- Sits at each end of a permanent-magnet rotor, and gives metal that can be drilled away to balance it. The rotor weighs about 6 kg and runs at 2,000 rpm.
- Shaft: 33.97 mm, with a 5 mm key standing 2 mm above it.
- One face bears on the rotor core, 66 mm outside, and on the ends of the magnets round it, from 66 to 74 mm diameter.
- The other face lies against a 39 mm circlip, or up to 0.5 mm from it, which holds the core lengthwise.
- It must not lead flux from one magnet to the next.
- It passes through a stator bore of 76 mm when the rotor is fitted.
- Two per motor, 2,400 a year.

Steel would give more weight per drilled hole, but across the magnets' ends it would short their flux. So the plate is aluminium 6061, turned from tube, with the keyway broached.

At 70 mm outside, less the chamfer, it overlaps each magnet's end by 1.5 mm, which stops the magnets creeping out, and it stays 3 mm clear of the stator bore all round. It is 6 mm thick. A 6 mm hole at 30 mm radius, drilled 5 mm deep to the tip of the drill's point so that 1 mm is left over the core, takes out 0.29 g, or 8.7 g·mm, and there is room for a row of them between circlip and rim. The key keeps the plate from turning on the shaft, which would undo the balance. Both faces are alike, with 0.5 mm chamfers, so it fits either end.

The model, in FreeCAD:

```python
"""Balance plate."""

import FreeCAD as App
import Part
from FreeCAD import Vector

LEAD_IN = 0.5
CORE_L = 156
CORE_Z = 99
YOKE_BORE = 34
BALANCE_D = 70
BALANCE_T = 6
KEYS = {8: (7, 4, 3.3), 5: (5, 3, 2.3), 3: (3, 1.8, 1.4)}  # width: height, depth in the shaft, depth in the hub
CORE_KEY = (YOKE_BORE, CORE_Z + CORE_L / 2, 5, 166)


def bush(d, bore, length, edge=LEAD_IN):
    ring = Part.makeCylinder(d / 2, length).cut(Part.makeCylinder(bore / 2, length))
    rims = [e for e in ring.Edges if isinstance(e.Curve, Part.Circle)]
    return ring.makeChamfer(edge, rims)


BALANCE_PLATE = bush(BALANCE_D, YOKE_BORE, BALANCE_T)


def hub_keyway(key):
    """The width of a hub's keyway, and its reach from the axis."""
    d, z, width, length = key
    return width, d / 2 + KEYS[width][2]


key = CORE_KEY

width, reach = hub_keyway(key)
keyway = Part.makeBox(width, reach, BALANCE_T, Vector(-width / 2, 0, 0))
piece = BALANCE_PLATE.cut(keyway)

result = piece
Part.show(result)
```
